The wheels of a thrown micro-rover sit on tiny gearmotors whose 2 mm shafts would not survive the landing. A bearing is wanted between wheel and body. Distances run outward from the flat on the rover's rim.

- Body: a 6 mm bore, formed by two half shells that close round the part. The gearmotor's face stands in it at −4 mm.
- Wheel: a 3.95 mm journal from −3.7 to 0.6 mm, where a 6.5 mm hub begins.
- Load: a 58 g rover lands at 4.4 m/s. If it stops in 10 mm of soil on one wheel, that is 56 N, acting up to 9.25 mm outside the flat.
- Speed 60 rpm, both ways, with a drive torque of 20 mN m to spare little of.
- Vacuum and dust; no oil or grease.
- Quantity: 20 a year, ten per set of five rovers.

Without a bearing, even a wheel only 4.75 mm outside the flat would load the shaft at the motor's face with 56·8.75/0.785 = 620 MPa. The bush takes that load into the body.

I turn it from phenolic laminate, which runs dry against the aluminium journal. Its wear in vacuum is still to be tested. Seat and bore are cut in one chucking, so they run true to each other.

The outside is 5.97 mm, which leaves 0.03 mm for glue. The bore is 4.0 mm, 0.05 mm over the journal. The body reaches 3.7 mm inward and stops 0.3 mm short of the gearmotor. A 7 mm flange, 0.5 mm thick, sits on the flat and sets the depth. It leaves 0.1 mm to the hub, which is also the only barrier to dust.

With the load at 9.25 mm the edge pressure is 56/(4·4.2)·(1 + 6·10.85/4.2) = 55 MPa.

The model, in CadQuery:

```python
"""Wheel bush. Glued into the bore of the half shells, with its flange on the ring's flat at z = 0; it takes the landing off the gearhead."""

import cadquery as cq

LEAD_IN = 0.3
MOTOR_D = 6
WHEEL_BUSH_L = 3.7
WHEEL_BUSH_BORE = 4
WHEEL_BUSH_FLANGE_D = 7
WHEEL_BUSH_FLANGE_T = 0.5
GLUE_PLAY = 0.03

r, flange = (MOTOR_D - GLUE_PLAY) / 2, WHEEL_BUSH_FLANGE_D / 2
bore = WHEEL_BUSH_BORE / 2

# A half section, as radius and height, revolved about Z.
bush = (
    cq.Workplane("XZ")
    .polyline([
        (bore, WHEEL_BUSH_FLANGE_T),
        (flange, WHEEL_BUSH_FLANGE_T),
        (flange, 0),
        (r, 0),
        (r, LEAD_IN - WHEEL_BUSH_L),
        (r - LEAD_IN, -WHEEL_BUSH_L),
        (bore, -WHEEL_BUSH_L),
    ])
    .close()
    .revolve(360, (0, 0, 0), (0, 1, 0))
)

result = bush
```
